Background: the chassis of a narrow-aisle forklift, which weighs 5 t and lifts 1 t, has two long legs, and this part joins them under the battery. It is also ballast. Distances are behind the load wheels' centre and from the truck's centreline.

- Legs: inner faces at 570 to each side, 90 high, rear ends at 1,400.
- The body's skirt, 15 thick, has its inner faces at 555. It starts at 985 and runs rearward.
- A thin belly plate joins on at 800.
- Two 15 mm cross walls stand on top, with front faces at 985 and 1,370.
- At least 420 kg, as low as possible; nothing below the legs' underside.
- The rear wheels put 24 kN on the chassis at 1,700.
- Welded chassis, indoor use, 120 a year.

The mass decides this part, not the stress. The rear wheels' bending grows forward, to 24 kN × 0.9 m = 22 kN·m at this part's front edge, 800 behind the load wheels. A section 1,140 wide and 90 thick carries that at about 14 MPa, even without the legs' help.

I use one S355 plate as thick as the legs are high, 90 mm, so top and bottom are flush with them for welding. Its outline covers about 0.67 m², which gives 474 kg. A built-up box would need loose ballast and many more seams.

The plate is flame-cut to its outline and needs no machining. It is 1,110 wide between the skirt's walls and steps out to 1,140 ahead of them to meet the legs. The step stands 3 mm ahead of the skirt's end, with a 3 mm radius in the corner.

The part in build123d (millimetres):

```python
"""Floor slab."""

from build123d import *

LEG_T = 90
BODY_Y = 570
LEG_REAR_X = -1400
SLAB_FRONT_X = -800
BODY_FRONT_X = -985
WALL_T = 15
INSIDE_Y = BODY_Y - WALL_T


def sketch(plane, *corners):
    """A polygon on that plane; a corner (u, v, r) is rounded."""
    if sum(a[0] * b[1] - b[0] * a[1] for a, b in zip(corners, corners[1:] + corners[:1])) < 0:
        corners = corners[::-1]
    face = Face(Wire.make_polygon([c[:2] for c in corners]))
    for u, v, radius in (c for c in corners if len(c) == 3):
        face = face.fillet_2d(radius, [face.vertices().sort_by_distance((u, v))[0]])
    return plane * face


def plan(*corners):
    return sketch(Plane.XY, *corners)


def across(corners, k):
    """The corners, and after them their mirror image in coordinate k."""
    return [*corners, *(tuple(-v if i == k else v for i, v in enumerate(c)) for c in corners[::-1])]


with BuildPart() as slab:
    extrude(plan(*across([(LEG_REAR_X, INSIDE_Y), (BODY_FRONT_X + 3, INSIDE_Y, 3), (BODY_FRONT_X + 3, BODY_Y), (SLAB_FRONT_X, BODY_Y)], 1)), LEG_T)

result = slab.part
```
